- Outer shell of a force sensor on a robot's wrist. It carries the measuring element from an adapter: 300 N and 30 N m.
- Datum: the shell's wrist-side face, depth toward the tool.
- Adapter: a disc 64.96 mm across, depth 0 to 11.5 mm, with M3 threads in its rim at depth 8 mm, at 30, 150, 270 and 330°.
- Measuring element: 75 mm across, face at depth 16.5 mm, six M3 on a 56 mm circle, first at 30°. A 3 mm dowel at radius 28.5 mm, 180°, passes on into the adapter.
- Screw heads on the element's circuit board reach 48.25 mm across and stand 1 mm above that face.
- A cable guard of 6.6 mm leaves at 210°, depth 8 mm.
- Splashes and dust. 3,000 a year.

The shell links a disc inside it with a ring below it, so it is a short tube with an inward floor. Turning keeps both seats square to one axis. It is 6061-T6, anodised black.

The outside is 75 mm, flush with the measuring element, and the bore is 65 mm. The 5 mm wall leaves 2 mm under each radial screw's head after a 3 mm deep spotface. With 30 N m of twist, each of the four screws takes 30 / (4 × 0.0325) = 231 N.

The floor is 5 mm thick, which buries the six countersunk heads so that the adapter can lie flat on it. Its opening is 48.5 mm. That just clears the board's screw heads and keeps as much land as possible round the countersinks.

A 3.02 mm hole lets the dowel through to clock all three pieces. The cable guard is bonded into a 6.7 mm hole.

CAD program (OpenSCAD, mm):

```openscad
// Sensor body.
//
// z = 0 is the robot's flange, and z points toward the wrist. A 2.5 mm bracket lies between,
// so the shell's wrist-side face, from which the brief counts depth, is at z = -2.5.

$fn = 96;
eps = 0.01;

DOWEL = 3;
DOWEL_PLAY = 0.02;
LEAD_IN = 0.4;
CLEAR_M3 = 3.4;
TOOL_D = 75;
BRACKET_T = 2.5;
SENSOR_TOP = -BRACKET_T;
SENSOR_SEAM = -19;
ADAPTER_D = 65;
ADAPTER_END = -14;
SENSOR_SCREW_Z = -10.5;
SENSOR_BORE = 50;
SENSOR_PCD = 56;
SENSOR_BOLTS = 6;
SENSOR_CABLE_ANGLE = 210;
SENSOR_SPOT = [7.5, 3];
SENSOR_DOWEL = [-28.5, 0];
GUARD_HOLE = 6.7;

SENSOR_SCREWS = [for (a = [30:60:330]) if (a != 90 && a != SENSOR_CABLE_ANGLE) a];

// Places on a bolt circle; the first lies half a pitch from x.
module circle_of(pcd, count, z = 0) {
    for (k = [0:count - 1])
        rotate([0, 0, 180 / count + 360 * k / count])
            translate([pcd / 2, 0, z])
                children();
}

// A place on a round wall, with z pointing outward.
module radial(r, angle, z) {
    rotate([0, 0, angle])
        translate([r, 0, z])
            rotate([0, 90, 0])
                children();
}

// A hole down from z = 0.
module drill(d, depth) {
    translate([0, 0, -depth])
        cylinder(d = d, h = depth + eps);
}

// Clearance hole with a 90 degree seat for an ISO 10642 head.
module countersink(m, clear, depth) {
    drill(clear, depth);
    translate([0, 0, -0.62 * m])
        cylinder(r1 = m / 2, r2 = 1.12 * m + eps, h = 0.62 * m + eps);
}

module sensor_body_section() {
    bore = SENSOR_BORE / 2 - 0.75;
    outer = TOOL_D / 2;
    inner = ADAPTER_D / 2;
    seam_chamfer = 0.3;
    top_chamfer = 0.8;
    polygon([
        [bore, SENSOR_SEAM],
        [outer - seam_chamfer, SENSOR_SEAM],
        [outer, SENSOR_SEAM + seam_chamfer],
        [outer, SENSOR_TOP - top_chamfer],
        [outer - top_chamfer, SENSOR_TOP],
        [inner + LEAD_IN, SENSOR_TOP],
        [inner, SENSOR_TOP - LEAD_IN],
        [inner, ADAPTER_END],
        [bore, ADAPTER_END]
    ]);
}

module body() {
    floor_t = ADAPTER_END - SENSOR_SEAM;
    difference() {
        rotate_extrude($fn = 240)
            sensor_body_section();

        for (a = SENSOR_SCREWS)
            radial(TOOL_D / 2, a, SENSOR_SCREW_Z) {
                drill(CLEAR_M3, 6);
                drill(SENSOR_SPOT[0], SENSOR_SPOT[1]);
            }

        radial(TOOL_D / 2, SENSOR_CABLE_ANGLE, SENSOR_SCREW_Z)
            drill(GUARD_HOLE, 6);

        circle_of(SENSOR_PCD, SENSOR_BOLTS, ADAPTER_END)
            countersink(3, CLEAR_M3, floor_t + eps);

        translate([SENSOR_DOWEL[0], SENSOR_DOWEL[1], ADAPTER_END])
            drill(DOWEL + DOWEL_PLAY, floor_t + eps);
    }
}

body();
```
